- Carries a forearm splint on a force sensor.
- Datum: centre of the sensor's top face, x to the fingers, y to the thumb, z up.
- Sensor: 73.5 mm face, six M8 on a 60 mm circle from 45°, two 5 mm dowels on it at 80° and 255°, standing 6 mm up.
- Six steel sleeves line the M8 holes: 11.07 mm body, 13 mm flange. The flange's underside ends 6.43 mm above the datum and must squeeze this part by 0.07 mm.
- Splint: flat sole, 69 mm across, at z = 13. Over this part, its rounded underside is lowest at z = 18.
- Four nuts pressed in from below at radius 27 mm, at 15°, 135°, 195° and 315°: 9.08 mm shank, hexagon flange 13 mm across flats and 3 mm thick, bearing at z = 4.
- A 20 mm strap crosses under the splint at x = 0, above z = 16.5.
- Load: 150 N up, down or sideways at (130, -9, 45).
- Five a year, no moulds.

One face is round and flat, the other follows an arm. A printer makes that shape without a mould, so I print it solid in PETG, sensor face down, and ream the fitted holes afterwards.

The body is a 76 mm cylinder, up to 24 mm high, hollowed 0.4 mm clear of the splint's skin. Its recess, 69.8 mm across with its floor at z = 13, takes the sole. A 23 mm channel lets the strap through.

Plastic creeps under screws, so the steel sleeves carry the M8 preload. Their seats are spot-faced at 6.5 mm. The 0.07 mm squeeze gives about 22 MPa and 800 N at each screw, where the arm pulls with at most 242 N.

Hexagon pockets, 13.3 mm across flats and 4 mm deep, stop the nuts turning and keep them 1 mm off the sensor.

The part in FreeCAD (millimetres):

```python
"""Pedestal."""

import math
import FreeCAD as App
import Part
from FreeCAD import Vector

BOLT_R = 30
BOLT_COUNT = 6
DOWEL_D = 5
DOWEL_DEPTH = 6
UPPER_DOWELS = (35, 210)
LEAD_IN = 0.3
ARM_YAW = -45
PEDESTAL_D, PEDESTAL_H = 76, 24
SADDLE_PLAY, CHANNEL_W, CHANNEL_Z = 0.4, 23, 16.5
BUSH_D = 11
BUSH_TOP = 8
BUSH_FLANGE_T = 1.5
BUSH_SINK_D = 13.5
SOLE_D = 69
SOLE_Z = 13
SOLE_PLAY = 0.4
SOLE_SCREW_R, SOLE_SCREW_ANGLES = 27, (15, 135, 195, 315)
NUT_D = 9
NUT_AF = 13
NUT_SEAT_Z = 4
NUT_POCKET_PLAY = 0.3
FULLNESS = (4, 2.4)  # of the section below and above its widest line
SHELL_ROWS = [
    (-55, -58, 41, 16, 85, -25, 11, 4, 4),
    (-48, -57, 39, 18, 84, -31, 7, 4, 5),
    (-40, -56, 37, 19, 83, -34, 4, 4, 6),
    (-25, -55, 36, 18, 83, -35, 2, 5, 8),
    (0, -53, 34, 18, 83, -36, -1, 5, 9),
    (30, -51, 31, 18, 81, -36, -3, 5, 9),
    (70, -47, 27, 20, 79, -32, -9, 5, 9),
    (104, -42, 23, 18, 77, -28, -16, 5, 9),
    (137, -41, 23, 14, 76, -26, -20, 5, 8),
    (160, -42, 28, 16, 75, -26, -20, 5, 7),
    (180, -44, 35, 19, 73, -26, -14, 4, 5),
    (200, -45, 38, 22, 70, -23, -4, 4, 4),
    (209, -45, 37, 25, 69, -10, 5, 4, 4),
]
BUSH_SEAT_Z = BUSH_TOP - BUSH_FLANGE_T
BOLT_ANGLES = [360 * k / BOLT_COUNT for k in range(BOLT_COUNT)]


def polar(r, angle):
    return r * math.cos(math.radians(angle)), r * math.sin(math.radians(angle))


def bolts(turn=0):
    return [polar(BOLT_R, a + turn) for a in BOLT_ANGLES]


def dowels(angles, turn=0):
    return [polar(BOLT_R, a + turn) for a in angles]


def sole_screws():
    return [polar(SOLE_SCREW_R, a) for a in SOLE_SCREW_ANGLES]


def turned(profile):
    """The half section (radius, height) of a round piece, to be revolved about z."""
    points = [Vector(r, 0, z) for r, z in profile]
    return Part.Face(Part.makePolygon(points + points[:1]))


def drilled(d, depth, core_d, core_depth, point=140, lead_in=LEAD_IN):
    """The half section of a blind hole below z = 0: lead-in, thread or reamed length, core, drill point."""
    r, core = d / 2, core_d / 2
    tip = core_depth + core / math.tan(math.radians(point / 2))
    return turned([(0, 0), (r + lead_in, 0), (r, -lead_in), (r, -depth), (core, -depth), (core, -core_depth), (0, -tip)])


def blind_hole(*sizes, **ends):
    return drilled(*sizes, **ends).revolve(Vector(0, 0, 0), Vector(0, 0, 1), 360)


def shell_row(x):
    """The sizes of SHELL_ROWS at x, on curves through the rows that never overshoot them."""
    xs = [row[0] for row in SHELL_ROWS]
    k = min(max(sum(q <= x for q in xs) - 1, 0), len(xs) - 2)
    step = xs[k + 1] - xs[k]
    t, sizes = (x - xs[k]) / step, []
    for column in list(zip(*SHELL_ROWS))[1:]:
        rates = [(b - a) / (q - p) for a, b, p, q in zip(column, column[1:], xs, xs[1:])]
        slopes = [rates[0], *(2 * p * q / (p + q) if p * q > 0 else 0 for p, q in zip(rates, rates[1:])), rates[-1]]
        sizes.append((1 - t) ** 2 * ((1 + 2 * t) * column[k] + t * step * slopes[k]) + t * t * ((3 - 2 * t) * column[k + 1] + (t - 1) * step * slopes[k + 1]))
    return sizes


def arm_point(x, angle, lift=0.0):
    """A point lift outside the shell's outer face; angle 0 is the thumb side, pi / 2 the crown."""
    near, far, low, high = shell_row(x)[:4]
    a, b, cos, sin = (far - near) / 2, (high - low) / 2, math.cos(angle), math.sin(angle)
    n = FULLNESS[sin > 0]
    r = (abs(cos / a) ** n + abs(sin / b) ** n) ** (-1 / n)
    out = Vector(0, math.copysign(abs(cos / a) ** (n - 1) / a, cos), math.copysign(abs(sin / b) ** (n - 1) / b, sin))
    out.normalize()
    return Vector(x, near + a + r * cos, low + b + r * sin) + out * lift


def arm_line(x, start, end, lift, swell=0.0, steps=16):
    """A line round the arm, lift outside the shell's outer face at its ends and swell more at its middle."""
    points = [arm_point(x, start + (end - start) * k / steps, lift + swell * math.sin(math.pi * k / steps) ** 2) for k in range(steps + 1)]
    curve = Part.BSplineCurve()
    curve.interpolate(Points=points, Parameters=[float(k) for k in range(steps + 1)])
    return curve.toShape()


def saddle(lift):
    """The lower half of the forearm over the pedestal, lift outside the shell's outer face."""
    sections = []
    for k in range(-4, 5):
        line = arm_line(PEDESTAL_D * k / 7, -math.pi, 0, lift)
        start, end = line.valueAt(line.FirstParameter), line.valueAt(line.LastParameter)
        sections.append(Part.Wire([line, Part.LineSegment(end, start).toShape()]))
    return Part.makeLoft(sections, True, False, False, 8)


def nut_pocket(angle):
    """A corner of each hexagon points outward, and its flats face the M8 screws."""
    x, y = polar(SOLE_SCREW_R, angle)
    r = (NUT_AF + NUT_POCKET_PLAY) / 2 / math.cos(math.pi / 6)
    corners = [Vector(x, y, 0) + Vector(*polar(r, angle + 60 * k), 0) for k in range(6)]
    return Part.Face(Part.makePolygon(corners + corners[:1])).extrude(Vector(0, 0, NUT_SEAT_Z))


pedestal = Part.makeCylinder(PEDESTAL_D / 2, PEDESTAL_H)
pedestal = pedestal.makeChamfer(LEAD_IN, [e for e in pedestal.Edges if e.BoundBox.ZMax < 0.01])
pedestal = pedestal.cut(saddle(SADDLE_PLAY))
# channel for the strap
pedestal = pedestal.cut(Part.makeBox(CHANNEL_W, 2 * PEDESTAL_D, PEDESTAL_H, Vector(-CHANNEL_W / 2, -PEDESTAL_D, CHANNEL_Z)))
# seat of the splint's sole
pedestal = pedestal.cut(Part.makeCylinder(SOLE_D / 2 + SOLE_PLAY, PEDESTAL_H, Vector(0, 0, SOLE_Z)))
for x, y in bolts(-ARM_YAW):
    pedestal = pedestal.cut(Part.makeCylinder(BUSH_D / 2, PEDESTAL_H + 2, Vector(x, y, -1)))
    pedestal = pedestal.cut(Part.makeCylinder(BUSH_SINK_D / 2, PEDESTAL_H, Vector(x, y, BUSH_SEAT_Z)))
for x, y in sole_screws():
    pedestal = pedestal.cut(Part.makeCylinder(NUT_D / 2, PEDESTAL_H + 2, Vector(x, y, -1)))
for angle in SOLE_SCREW_ANGLES:
    pedestal = pedestal.cut(nut_pocket(angle))
dowel = blind_hole(DOWEL_D, DOWEL_DEPTH + 1, DOWEL_D - 0.2, DOWEL_DEPTH + 2, point=118)
for x, y in dowels(UPPER_DOWELS, -ARM_YAW):
    place = App.Placement(Vector(x, y, 0), App.Rotation(Vector(1, 0, 0), 180))
    pedestal = pedestal.cut(dowel.transformed(place.toMatrix()))

result = pedestal.removeSplitter()
Part.show(result)
```
